- Holds three pins in a 230 V, 32 A supply plug from behind and keeps their wire terminals apart.
- Datum: the plug's axis, z 0 at the front of the pins' collars, z toward the lead.
- Pins on a 25 mm circle, at 90°, 210° and 330°. Each has a hexagon collar, 14 mm across flats and 2 mm thick, then a round terminal, 12.4 mm across, ending at z 18. Set screws enter the terminals from outside.
- Plug body: the collars rest on it at z 0. A central post ends at z 2 and takes one 2.9 mm screw with a 5.5 mm head. The surrounding bore is 45.3 mm across.
- Plugging in pushes the pins backward: allow 100 N in all, shared by the three.
- The pins mustn't turn while wires are fitted.
- -30 to +50 °C, IP44 plug; 20,000 a year.

One screw has to hold three pins, so the carrier is a stiff plate with the screw at its centre. The pins' shares of the push, about 33 N each, then balance round it. Glass-filled, flame-retardant polyamide suits a part that touches 32 A terminals, and moulding forms pockets and walls together.

- **Pockets:** 14.3 mm hexagons, 2 mm deep, key the collars, so the set screws keep facing outward.
- **Plate:** 2.5 mm thick. Its 12.8 mm holes let the terminals through but stop the 14 mm collars.
- **Walls:** three 1.8 mm partitions stand between the terminals and run 2 mm past their ends, so a loose strand can't easily bridge the 21.7 - 12.4 = 9.3 mm between them. They start 4.5 mm from the axis, clear of the screw's head.
- **Edge:** the plate is 44.6 mm across, only 0.3 mm from the body's bore. A flat, 1 mm deep, keeps the moulding gate's stub off it.

CAD program (OpenSCAD, mm):

```openscad
// Pin carrier. Here z runs from the plug's mouth: the brief's z 0, the front of the collars, is at z 54.

$fn = 96;

PIN_CIRCLE = 25;
PIN_ANGLES = [90, 210, 330];  // PE, N, L
GRIP_THREAD = 50;
PLUG_WALL = 2.5;
CARRIER_D = GRIP_THREAD - 5.4;
GATE_FLAT = 1;
PIN_COLLAR = [54, 56];
PIN_FLATS = 14;
PIN_END = 72;
TERMINAL_D = 12.4;

top = PIN_COLLAR[1] + PLUG_WALL;
eps = 0.01;

module at_pins() {
    for (angle = PIN_ANGLES)
        rotate(angle) translate([PIN_CIRCLE / 2, 0]) children();
}

module hexagon(flats) {
    rotate(30) circle(d = flats / cos(30), $fn = 6);
}

// A round plate with a flat on -x, narrowing upward by the draft.
module flatted(r, flat, h, draft) {
    difference() {
        cylinder(h = h, r1 = r, r2 = r - h * tan(draft));
        translate([-flat, 0, 0])
            rotate([0, draft, 0])
                translate([-r, -r, -h]) cube([r, 2 * r, 3 * h]);
    }
}

// A rectangular rib, narrowing upward on all four sides by the draft.
module rib(length, width, h, draft) {
    inset = 2 * h * tan(draft);
    linear_extrude(height = h, scale = [1 - inset / length, 1 - inset / width])
        square([length, width], center = true);
}

module carrier() {
    difference() {
        union() {
            // the flat keeps the gate's stub off the plug body
            translate([0, 0, PIN_COLLAR[1]])
                flatted(CARRIER_D / 2, CARRIER_D / 2 - GATE_FLAT, PLUG_WALL, 1);

            for (i = [0 : 2])
                rotate(PIN_ANGLES[0] + 60 + i * 120)
                    translate([13, 0, top - eps])
                        rib(17, 1.8, PIN_END + 2 - top + eps, 0.5);

            translate([0, 0, PIN_COLLAR[0]])
                linear_extrude(height = PIN_COLLAR[1] - PIN_COLLAR[0] + eps)
                    at_pins()
                        difference() {
                            hexagon(PIN_FLATS + 3.2);
                            hexagon(PIN_FLATS + 0.3);
                        }
        }
        translate([0, 0, PIN_COLLAR[1] - 2 * eps])
            linear_extrude(height = PLUG_WALL + 4 * eps) {
                at_pins() circle(d = TERMINAL_D + 0.4);
                circle(d = 3.2);
            }
    }
}

carrier();
```
